A 6 kg advertising screen hangs in front of a robot's column on two brackets. This is the lower one, where the gap is wide.

- Column face: vertical, 88 mm wide, with two M5 threads 38 mm apart, 36 mm below the level of the screen's fixing points.
- Screen back: 48.5 mm ahead of the column face at those points, and leaning 5 degrees, its top toward the column.
- Screen fixing points: two M4 threads in its back, 200 mm apart. Their screws are driven from behind after the bracket is on the column.
- Jolts at door sills reach 3 g; the two brackets share the load, so 90 N falls on this one.
- Visitors push on the screen, which should not wobble.
- 1,000 a year, for dry indoor use.

A Z of bent sheet bridges the gap and sets the lean with its bends: 90 degrees at the column and 95 degrees at the screen. It is laser-cut from 2.5 mm S235 and powder coated.

The leg on the column hangs down 32 mm from the shelf and takes the two M5 screws, which are driven from the front before the screen is there. The leg on the screen stands up. The bracket is 224 mm wide, so the M4 holes at ±100 mm lie well outside the 88 mm column and a driver passes beside it.

The shelf is 47.6 mm deep between the middles of the legs. With 90 N on it the bend at the column sees 4.3 N m. If only the middle 80 mm near the screws works, that is 51 MPa, far below the yield of 235 MPa. The full width resists twisting when someone pushes one side of the screen.

The part in build123d (millimetres):

```python
"""Lower screen bracket, in its place on the robot: z is the height over the floor, and the screen faces -y.
The column's face lies at y = -129.5 with its middle at x = 0, and the screen's fixing points at z = 560."""

import math
from build123d import *

SIDES = (-1, 1)
FORE = (0, -1, 0)
CLEAR = {2: 2.4, 3: 3.4, 4: 4.5, 5: 5.5, 6: 6.6, 8: 9, 10: 11}  # ISO 273 medium
COLUMN_Y = -108
TUBE_D = 40
TUBE_FRONT = COLUMN_Y - TUBE_D / 2
RIVET_NUT_X = 19
SLEEVE_T = 1.5
SCREEN_T = 28
SCREEN_LEAN = 5
SCREEN_Y = -219
SCREEN_Z = 413
VESA_X, VESA_VS = 100, (150, 450)  # VESA 200 x 300, M4
BRACKET_T, BRACKET_W, BRACKET_LEG = 2.5, 224, 32


def sin(a): return math.sin(math.radians(a))


def cos(a): return math.cos(math.radians(a))


def tan(a): return math.tan(math.radians(a))


SCREEN = Plane((0, SCREEN_Y, SCREEN_Z), (1, 0, 0), (0, -cos(SCREEN_LEAN), sin(SCREEN_LEAN)))


def outline(*corners):
    """A face through corners (x, y) or (x, y, radius)."""
    if sum(a[0] * b[1] - a[1] * b[0] for a, b in zip(corners, corners[1:] + corners[:1])) < 0:
        corners = corners[::-1]
    spots, turns, edges = [Vector(*c[:2]) for c in corners], [], []
    for k, (c, p) in enumerate(zip(corners, spots)):
        a, b = (spots[k - 1] - p).normalized(), (spots[(k + 1) % len(spots)] - p).normalized()
        r, half = c[2] if len(c) > 2 else 0, a.get_angle(b) / 2
        turns.append([p + a * (r / tan(half)), p + (a + b).normalized() * (r / sin(half) - r), p + b * (r / tan(half))] if r else [p])
    for turn, after in zip(turns, turns[1:] + turns[:1]):
        if len(turn) > 1:
            edges.append(Edge.make_three_point_arc(*turn))
        if (turn[-1] - after[0]).length > 1e-6:
            edges.append(Edge.make_line(turn[-1], after[0]))
    return Face(Wire(edges))


def folded(line, t, r):
    """The section of sheet t thick along a middle line, bent to the inside radius r."""
    spots, sides = [Vector(*p) for p in line], ([], [])
    ways = [(b - a).normalized() for a, b in zip(spots, spots[1:])]
    for p, a, b in zip(spots, ways[:1] + ways, ways + ways[-1:]):
        turn, out = a.cross(b).Z, Vector(-a.Y - b.Y, a.X + b.X) / (1 + a.dot(b))
        for side, s in zip(sides, SIDES):
            q = p + out * (s * t / 2)
            side.append((q.X, q.Y, 0 if abs(turn) < 1e-9 else r if turn * s > 0 else r + t))
    return outline(*sides[0], *reversed(sides[1]))


def along(x): return Plane.YZ.offset(x)  # y and z


def cone(at, way, d0, d1, length):
    plane = Plane(at, z_dir=way)
    return Solid.make_cylinder(d0 / 2, length, plane) if d0 == d1 else Solid.make_cone(d0 / 2, d1 / 2, length, plane)


def drill(spots, way, d, depth, sink=0):
    """Holes that run along way from spots; sink is the diameter of a 90 degree countersink."""
    back = Vector(way) * -0.01
    add([cone(Vector(p) + back, way, d, d, depth + 0.02) for p in spots], mode=Mode.SUBTRACT)
    if sink:
        add([cone(Vector(p) + back, way, sink + 0.02, 1, (sink - 0.98) / 2) for p in spots], mode=Mode.SUBTRACT)


def screen_back(v, x=0):
    return SCREEN.from_local_coords((x, v, -SCREEN_T))


BRACKET_DROP = 36
BRACKET_SCREWS = [(s * RIVET_NUT_X, round(screen_back(v).Z) - BRACKET_DROP) for v in VESA_VS for s in SIDES]


def on_face(spots, y, z=0):
    return [(x, y, h - z) for x, h in spots]


v = VESA_VS[0]

t, y = BRACKET_T, TUBE_FRONT - SLEEVE_T
top, knee = (SCREEN.from_local_coords((0, v + dv, -SCREEN_T - t / 2)) for dv in (12, -BRACKET_DROP / 2))
with BuildPart() as bracket:
    extrude(along(0) * folded([(top.Y, top.Z), (knee.Y, knee.Z), (y - t / 2, knee.Z), (y - t / 2, knee.Z - BRACKET_LEG)], t, 2), BRACKET_W / 2, both=True)
    drill([screen_back(v, s * VESA_X) for s in SIDES], -SCREEN.z_dir, CLEAR[4], t)
    drill(on_face([p for p in BRACKET_SCREWS if abs(p[1] - knee.Z) < BRACKET_LEG], y), FORE, CLEAR[5], t)

result = bracket.part
```
